A slide that carries a machine's upper arm has to be locked by hand once its height is set. Your part is the screw that presses on the side of the column's guideway.

Datum is that side face, which is scraped cast iron. The slide's wall runs from there to 26 out and has a tapped M10 hole square through it. A lever will be screwed into your part: an 8 mm rod with an M8 thread 14 long. It carries a 32 mm ball whose centre is 62 from the screw's axis. The ball must swing past the slide's outer face without touching. A quarter turn or less should free the slide. Count on 50 N of hand force; the arm weighs 250 N. The place is oily and sometimes splashed. One per machine, 200 a year.

50 N at 62 mm is 3.1 N m. On an M10 thread that presses with about 3.1 / (0.2 x 0.010) = 1550 N. Friction at the tip and on the opposite side of the guideway then holds roughly 460 N, against the arm's 250.

The screw is turned from C45 and blackened. Its tip is 7.5 in diameter and 3 long, smaller than the thread's core. If it spreads with use, the screw still comes out. The flat end bears on the iron at about 47 MPa.

The thread runs from 3 to 35, so 23 of it sits in the slide's wall. A 3 mm relief ends it at the head.

The head is 20 in diameter and 14 long, with an M8 hole tapped right through it for the lever. That hole's axis is 45 from the guideway, which lets the 32 ball pass 3 clear of the slide's face. A 70° turn backs the tip off by 0.29.

The model, in OpenSCAD:

```openscad
// Clamp screw.

$fn = 96;

RELIEF = 3;
CLAMP_HEAD = [38, 52];
lead = 0.5;
eps = 0.01;

function mid(reach) = (reach[0] + reach[1]) / 2;

// Revolves a closed profile of [diameter, station] about the x axis.
module turned(profile) {
    rotate([0, 90, 0])
        rotate_extrude()
            polygon([for (p = profile) [p[0] / 2, p[1]]]);
}

// A through bore along y, centred on the x axis at station x.
module bore(d, length, x) {
    translate([x, 0, 0])
        rotate([90, 0, 0])
            cylinder(d = d, h = length + 2 * eps, center = true);
}

difference() {
    // A shaft in steps, chamfered at both ends.
    turned([
        [0, 0],
        [7.5 - 2 * lead, 0],
        [7.5, lead],
        [7.5, 3],
        [10, 3],
        [10, CLAMP_HEAD[0] - RELIEF],
        [7.8, CLAMP_HEAD[0] - RELIEF],
        [7.8, CLAMP_HEAD[0]],
        [20, CLAMP_HEAD[0]],
        [20, CLAMP_HEAD[1] - lead],
        [20 - 2 * lead, CLAMP_HEAD[1]],
        [0, CLAMP_HEAD[1]]
    ]);
    bore(8, 20, mid(CLAMP_HEAD));
}
```
